This block holds three small glass receivers and the circuit board that reads them. Both must lift out upward as one unit.

Datum is a point on the block's front face, x and y in that face, y up, depth going back, mm. Light enters square to the face at (6, -6), (-6, -6) and (6, 6), up to 3.7 wide. Each receiver is a cemented stack, 9 deep. From its beam it reaches 2 toward +x and 7 toward -x, 2 down and 7 up. Its +x and lower sides are ground for bonding; its front must touch nothing.

The block's foot stands on a 4.5 mm aluminium deck at y = -15, with M3 threads at x = -33 and -18, depth 4.5. The board sits on 6 mm spacers behind the block, with M3 screws at x = -39 and 13, y = -9 and 13, and its front at depth 15. A lid closes the space at y = 20. Only its own weight loads it. 150 a year.

Three receivers 12 mm apart need pockets cut from one zero, so I mill the block from 6061-T6 and anodise it black to swallow stray light.

It is 60 x 32 x 9 mm, which puts the spacers' seat at depth 9 and leaves 3 mm under the lid. Each receiver has a 10.6 mm square cell, open at the back. Its ground sides bond in one corner, relieved by a 3 mm round so that the glass edge can't ride on the cutter's radius. The walls between cells are 1.4 mm, and about 0.9 mm at the reliefs.

A 3 mm floor closes each cell in front, with a 3.5 mm hole. The hole is smaller than the 4 mm glass behind it, so no light slips past. It trims the edge of the widest beam.

Two M3 x 30 screws go down from the top. At x = -33 and -18 they miss the cells. Their heads are sunk 6.4 mm, so 4.4 mm of thread reaches the deck.

The part in CadQuery (millimetres):

```python
"""Receiver block. The light comes in at z = 0 and leaves toward -z."""

import cadquery as cq

CLEAR = {2: 2.4, 3: 3.4, 4: 4.5, 6: 6.6}
COUNTERBORE = {3: 6, 4: 7.5}
SPACING = 12
BEAMS = [(-SPACING / 2, -SPACING / 2), (SPACING / 2, -SPACING / 2), (-SPACING / 2, SPACING / 2)]
CUBE_X = 45
FENCE_Y = 15
SMALL_PRISM = 4
OUTPUTS = [(-y, z) for y, z in BEAMS]
CELL = 10.6
CELL_R = 1.6
CELL_FLOOR = 3
CELL_HOLE = 3.5
CELL_RELIEF = 3
RELIEF_IN = 0.9
CELLS, RELIEFS = ([(x + SMALL_PRISM / 2 - inset, z - SMALL_PRISM / 2 + inset) for x, z in OUTPUTS] for inset in (CELL / 2, RELIEF_IN))
BLOCK_T, BLOCK_L, BLOCK_H, BLOCK_AT, BLOCK_SINK = 9, 60, 32, (-13, 1), 6.4
BLOCK_SCREWS = [(CUBE_X + x, FENCE_Y + BLOCK_T / 2) for x in (-33, -18)]  # from above: block and board lift out together
BOARD_HOLES = [(x, z) for x in (-39, 13) for z in (-9, 13)]

bottom = cq.Workplane("XY", origin=(0, 0, -BLOCK_T))
cells = bottom.pushPoints(CELLS).rect(CELL, CELL).extrude(BLOCK_T - CELL_FLOOR).edges("|Z").fillet(CELL_R)
reliefs = bottom.pushPoints(RELIEFS).circle(CELL_RELIEF / 2).extrude(BLOCK_T - CELL_FLOOR)

top = cq.Workplane("XY")
screw_side = cq.Workplane(
    cq.Plane(origin=(-CUBE_X, BLOCK_AT[1] + BLOCK_H / 2, -BLOCK_T / 2), xDir=(1, 0, 0), normal=(0, 1, 0))
)

block = (
    cq.Workplane("XY", origin=(*BLOCK_AT, -BLOCK_T))
    .box(BLOCK_L, BLOCK_H, BLOCK_T, centered=(True, True, False))
    .cut(cells)
    .cut(reliefs)
    .copyWorkplane(top)
    .pushPoints(OUTPUTS)
    .hole(CELL_HOLE)
    .copyWorkplane(top)
    .pushPoints(BOARD_HOLES)
    .hole(3)
    .copyWorkplane(screw_side)
    .pushPoints([(x, 0) for x, _ in BLOCK_SCREWS])
    .cboreHole(CLEAR[3], COUNTERBORE[3], BLOCK_SINK)
)

result = block
```
